The lid of a chip test socket must spring open when unlatched and stay open. One spring round the hinge pin does it. Datum: hinge axis; forward is toward the latch; mm.
- Pin 1.5 in diameter.
- Lid swings 104° from shut to open.
- Torque: at least 1 N mm with the lid open, at most 10 N mm shut.
- Room along the pin: 6.9, between the lid's arms. The base's sill lies 2.1 below the axis.
- Lid: takes a leg in a hole 0.8 wide and 1.2 high, 3 left of centre. With the lid shut, the hole runs from 3.5 to 5.2 forward and its top edge is 3.9 above the axis.
- Base: supports the other leg on an edge 1.8 forward and 2.1 below.
- Hours at 155 °C, no grease; 20,000 a year.

A low rate is wanted, because the torque may not climb far over 104 degrees. Eleven turns of 0.45 mm wire at 2.8 mm mean diameter give E·d⁴/(64·D·n), about 4 N mm per radian. The spring is coiled 25 degrees short of its fitted shape. It therefore gives 1.7 N mm with the lid open and 8.9 N mm shut.

Shut is the worst case: 32 × 8.9/(π × 0.45³) is about 1,000 MPa. That calls for spring-hard stainless, stress-relieved after coiling. Slow loss of torque in the oven remains to be tested.

The coil is 6 mm long in its 6.9 mm gap. A pitch of 0.5 mm leaves 0.05 mm between turns, room for the part-turn added on closing. Its 2.35 mm bore clears the pin as it tightens, and the legs draw the coil against the pin.

Both legs are straight, 5.8 mm to the lid and 3.2 mm to the base, so the lid slides onto its leg.

The part in CadQuery (millimetres):

```python
"""Torsion spring, drawn as fitted with the lid open: it is coiled with 25 degrees less wrap than this.

The sums use the socket's axes: x to the right along the pin, y forward, z up. Their vectors lie square to the pin
and hold the socket's y and z as x and y. The drawn spring has its own axes:
the coil's axis is z, which runs to the right from the lid leg, and the lid leg points to -y.
"""

import cadquery as cq
from math import acos, atan2, cos, degrees, hypot, radians, sin, tan

PIN_D = 1.5
BASE_H = 10.5
WELL_LONG = (14.7, 19)
HINGE_Y = -11.3
HINGE_Z = 8.7
STOP_Y = -12
LID_GAP = 0.3
LID_Z = BASE_H + LID_GAP
AXIS_Z = HINGE_Z - LID_Z
OPEN = 104
KNUCKLE_R = 1.9
ARM_LEAN = 2
LEG_HOLE, LEG_HOLE_Z = (0.8, 1.2), 1.2
WIRE_D = 0.45
COIL_R = 1.4
COIL_PITCH = 0.5
COILS = 11
LEG_TIP_Y = -6.7
BASE_LEG = 3.2
COIL_LEAN = 60


def turned(x, y, angle):
    """The vector x, y turned about z by an angle in degrees."""
    a = radians(angle)
    return cq.Vector(x * cos(a) - y * sin(a), x * sin(a) + y * cos(a), 0)


COIL_AT = turned(COIL_R - (WIRE_D + PIN_D) / 2, 0, COIL_LEAN)  # its legs press the coil against the pin
OVER = radians(OPEN - 90 - ARM_LEAN)
SILL_Z = HINGE_Z - KNUCKLE_R / cos(OVER) - (HINGE_Y - STOP_Y) * tan(OVER)


def leg_angle(y, z, side):
    """Slope of the spring leg that leaves the coil on the left (1) or right (-1) of the leg's own direction, seen from +x, and bears at y, z from the hinge."""
    y, z = y - COIL_AT.x, z - COIL_AT.y
    return degrees(atan2(z, y) + side * acos((COIL_R + WIRE_D / 2) / hypot(y, z))) - side * 90


LEG_TIP = turned(LEG_TIP_Y - HINGE_Y, LEG_HOLE_Z + LEG_HOLE[1] / 2 - AXIS_Z, OPEN)
LID_LEG = ((LEG_TIP - COIL_AT).Length**2 - (COIL_R + WIRE_D / 2)**2)**0.5
LID_LEG_ANGLE = leg_angle(LEG_TIP.x, LEG_TIP.y, 1)
BASE_LEG_ANGLE = leg_angle(-WELL_LONG[1] / 2 - HINGE_Y, SILL_Z - HINGE_Z, -1)
WRAP = 360 * COILS + 180 + BASE_LEG_ANGLE - LID_LEG_ANGLE


def torsion_path():
    """Lid leg, coil about z, base leg."""
    coil = cq.Wire.makeHelix(COIL_PITCH, COIL_PITCH * WRAP / 360, COIL_R).Edges()[0]
    start, end = coil.startPoint(), coil.endPoint()
    lid_leg = cq.Edge.makeLine(cq.Vector(COIL_R, -LID_LEG, 0), start)
    base_leg = cq.Edge.makeLine(end, end + turned(0, BASE_LEG, WRAP))
    return lid_leg, coil, base_leg


lid_leg, coil, base_leg = torsion_path()
turns = [coil.trim(coil.paramAt(i / COILS), coil.paramAt((i + 1) / COILS)) for i in range(COILS)]
path = cq.Wire.assembleEdges([lid_leg, *turns, base_leg])

result = (
    cq.Workplane(cq.Plane(origin=(COIL_R, -LID_LEG, 0), xDir=(1, 0, 0), normal=(0, 1, 0)))
    .circle(WIRE_D / 2)
    .sweep(path, isFrenet=True, transition="transformed")
)
```
